This cover closes one half of a multirotor nacelle on the side toward the body. The nacelle's other half takes the same part turned over.

Datum: rotor axis and arm plane; distances are inboard and up.

- Core face at 98 mm, with M3 threads 17 mm up and 17 mm to each side. A 40 mm arm tube leaves its centre.
- The side plates' edges run from (98, 22) to (124, 57) and on to (28, 62). Their outer faces are 46.4 mm apart.
- The motor's underside is at 63 mm. Its plug, 20.5 mm across and 8 mm along the arm, hangs down at 67 mm and is already connected when the cover slides in from inboard.
- A navigation lamp for an 8 mm hole sits on top at 98 mm.
- Water must be able to leave.
- 150 a year.

Three flat faces in a row suggest one folded strip: 0.91 mm 5052-H32, laser-cut, folded twice with a 1 mm radius, tumbled and anodised. The folds turn 37° and 124°. At 46.4 mm wide, the strip covers the side plates' edges.

The order of assembly shapes the top. The plug is in the way, so the top has a 23 mm wide fork, open at its free end, that slides round it. The lamp's 8.2 mm hole is in the same face, inboard of the fork. If the top followed the side plates' slope to its end at 28 mm, the fork's tips would reach 62.91 mm and leave only 0.09 mm under the motor, less than sheet, cut and folds can vary, so the cover could jam as it slides in. The top therefore ends 40 mm from the rotor axis, where it is lower and leaves 0.7 mm; the motor covers the opening beyond. A fold that is 1° too open still lifts the tips by 1.5 mm, but the thin strip gives way to a finger as it slides in.

The foot is a short flange on the core with two 3.4 mm holes. A 41 mm arc clears the 40 mm arm by at least 0.5 mm. That arc would leave only 1.5 mm of metal below the fold, too little to bend cleanly. A 25 mm wide notch therefore runs through the fold and 4 mm up the slope. On the upper half of the nacelle it also lets water out, as the slope runs down to it; on the lower half the fork does.

CAD program (CadQuery, mm):

```python
"""Inner cover, from the rotor axis and the arm plane. x runs outward, so distances inboard are negative."""

import cadquery as cq

T_COVER = 0.91
CLEAR = {3: 3.4, 4: 4.5, 5: 5.5}
ARM_D = 40
CORE_IN = -98
CORE_W = 44
COVER_SCREW = 17
CHEEK_TIP = (-124, 57)
CHEEK_TOP = (-28, 62)
COVER_END = -40  # at CHEEK_TOP the sheet would leave only 0.09 mm under the motor
COVER_R = 1
COVER_W, COVER_FOOT, COVER_NOTCH = 46.4, 10.5, (25, 4)
LAMP_X = -98
LAMP_D = 8
LEAD_X = -67
MOTOR_PLUG = (20.5, 8, 16)
LEAD_FORK = 23


def folded(path, t, r, width):
    """A sheet that lies to the left of a path in x and z, bent with the inner radius r."""
    ways = [(cq.Vector(b) - cq.Vector(a)).normalized() for a, b in zip(path, path[1:])]
    far, bends = [], []
    for point, a, b in zip(path, ways[:1] + ways, ways + ways[-1:]):
        shift = (a + b) * (t / (1 + a.dot(b)))
        far.append((point[0] - shift.y, point[1] + shift.x))
        turn = a.cross(b).z
        if abs(turn) > 1e-9:
            bends += [(point, r + t * (turn > 0)), (far[-1], r + t * (turn < 0))]
    sheet = cq.Workplane("XZ").polyline(path + far[::-1]).close().extrude(width / 2, both=True)
    for (x, z), radius in bends:
        sheet = sheet.edges("|Y").edges(cq.selectors.NearestToPointSelector((x, 0, z))).fillet(radius)
    return sheet


HALF = CORE_W / 2
COVER_TOP = (COVER_END, CHEEK_TIP[1] + (CHEEK_TOP[1] - CHEEK_TIP[1]) * (COVER_END - CHEEK_TIP[0]) / (CHEEK_TOP[0] - CHEEK_TIP[0]))  # on the side plates' slope
INNER_PATH = [(CORE_IN, COVER_FOOT), (CORE_IN, HALF), CHEEK_TIP, COVER_TOP]
ARM_GAP = ARM_D + 1


def on_inner_cover(leg, run):
    """The plane on the inside of one of the inner cover's three legs, so far along it."""
    (x0, z0), (x1, z1) = INNER_PATH[leg:leg + 2]
    way = cq.Vector(x1 - x0, 0, z1 - z0).normalized()
    return cq.Plane(origin=cq.Vector(x0, 0, z0) + way * run, xDir=way, normal=cq.Vector(-way.z, 0, way.x))


def cover_openings():
    """For the lamp, and a fork that slides round the motor's plug, from the inner cover's tip."""
    fork_start = LEAD_X - MOTOR_PLUG[1] / 2 - 1.5 - CHEEK_TIP[0]
    fork_length = CHEEK_TOP[0] - LEAD_X + 12
    return (
        cq.Sketch()
        .push([(fork_start + fork_length / 2, 0)])
        .rect(fork_length, LEAD_FORK)
        .reset()
        .vertices()
        .fillet(4)
        .reset()
        .push([(LAMP_X - CHEEK_TIP[0], 0)])
        .circle(LAMP_D / 2 + 0.1)
        .reset()
    )


cover = folded(INNER_PATH, T_COVER, COVER_R, COVER_W)

holes = (
    cq.Workplane("YZ", origin=(CORE_IN, 0, 0))
    .circle(ARM_GAP / 2)
    .pushPoints([(y, COVER_SCREW) for y in (-COVER_SCREW, COVER_SCREW)])
    .circle(CLEAR[3] / 2)
    .extrude(-T_COVER)
)
cover = cover.cut(holes)

# the arm's notch runs through the bend and drains the nacelle
notch = (
    cq.Workplane(on_inner_cover(1, COVER_NOTCH[1]))
    .center(-8, 0)
    .rect(16, COVER_NOTCH[0])
    .extrude(8, both=True)
)
cover = cover.cut(notch)

openings = cq.Workplane(on_inner_cover(2, 0)).placeSketch(cover_openings()).extrude(T_COVER)
cover = cover.cut(openings)

result = cover
```
